- Keeps fingers, bristles and dirt out of the lower half of a brush's belt drive.
- Datum: the brush's axis, heights upward.
- Above it, a motor plate 84 mm wide and 35 deep shields the belt from height 95 up. Its face toward the brush takes two M4 screws at ±30 across, height 104.
- The end cover lies 1.5 mm beyond the plate's open side. Its lower edge is at −40.
- Inside: a pulley with a 42 mm flange, and a bearing that reaches down to −32.
- A 16 mm spacer on the brush's shaft passes out toward the brush. The plate may rise 3 mm as the belt is tensioned.
- It slides on along the brush's shaft, after the belt but before the brush. For belt service the brush comes off first, then the guard.
- Spray gets in and must run out. 200 a year.

The guard carries no load, so it is 1.2 mm 5052 sheet, laser-cut, bent three times and powder coated. Two sides and a floor close the drive, and the top is open where the motor plate takes over.

Inside it is 85 mm wide, so it slips over the 84 mm plate with 0.5 mm a side. It laps the plate by 18 mm, and two screws hold it there. The floor lies at −37, under the bearing but above the cover's lower edge. Its corners are left unjoined, so water drains.

The shaft's opening is a slot 18 mm wide and 24 high. Round the 16 mm spacer that leaves 4 mm up and down, enough for the 3 mm of belt take-up.

The model, in CadQuery:

```python
"""Belt guard. The origin lies on the motor's axis, 165 above the brush's; y points up, and z toward the brush.
The heights in the constants count from 70 below the brush's axis."""

import math
import cadquery as cq

SKIN = 1.2
CLEAR = {3: 3.4, 4: 4.5, 5: 5.5, 6: 6.6, 10: 10.5}
EDGE = 0.5
BRUSH_Z = 70
BELT_TOOTH = (5, 0.57, 1.9, 1.5, 0.8)
BELT_TEETH = 90
PULLEY_TEETH = 24
MOTOR_Z = BRUSH_Z + (BELT_TEETH - PULLEY_TEETH) * BELT_TOOTH[0] / 2
BELT_CASE = (84, 35)
BELT_GUARD_Z, BELT_GUARD_SCREWS, STUB_SLOT = (33, 183), (60, 174), (18, 24)


def flange(t, width, deep):
    """A flange folded down from an edge along x, out toward y; its bend has the inner radius t."""
    c = math.sqrt(0.5)
    return (
        cq.Workplane("YZ")
        .moveTo(0, t)
        .threePointArc((2 * t * c, 2 * t * c - t), (2 * t, -t))
        .lineTo(2 * t, t - deep)
        .lineTo(t, t - deep)
        .lineTo(t, -t)
        .threePointArc((t * c, t * c - t), (0, 0))
        .close()
        .extrude(width / 2, both=True)
        .faces("<Z").edges("|Y").fillet(2)
    )


def both(w):
    return (-w / 2, w / 2)


def belt_pan(t, width, deep, shut, mouth):
    """Two sides and one end, from the height at which it is shut to that of its open mouth; the origin lies on the motor's axis."""
    x, end, start = width / 2 - 2 * t, shut + 2 * t - MOTOR_Z, mouth - MOTOR_Z
    pan = cq.Workplane("XY").moveTo(0, (start + end) / 2).rect(2 * x, start - end).extrude(t)
    pan = pan.union(flange(t, 2 * (x - 2), deep).rotate((0, 0, 0), (0, 0, 1), 180).translate((0, end, 0)))
    side = flange(t, start - end - 2, deep)
    for s in (-1, 1):
        pan = pan.union(
            side.rotate((0, 0, 0), (0, 0, 1), -90 * s).translate((s * x, (start + end + 2) / 2, 0))
        )
    return pan


BELT_GUARD_HOLES = [(u, BELT_GUARD_SCREWS[1] - MOTOR_Z) for u in both(BELT_GUARD_SCREWS[0])]

part = belt_pan(SKIN, BELT_CASE[0] + 2 * (SKIN + EDGE), BELT_CASE[1] + SKIN, *BELT_GUARD_Z)
part = part.cut(cq.Workplane("XY").pushPoints(BELT_GUARD_HOLES).circle(CLEAR[4] / 2).extrude(6, both=True))
part = part.cut(
    cq.Workplane("XY")
    .pushPoints([(0, BRUSH_Z - MOTOR_Z)])
    .slot2D(STUB_SLOT[1], STUB_SLOT[0], 90)
    .extrude(6, both=True)
)

result = part
```
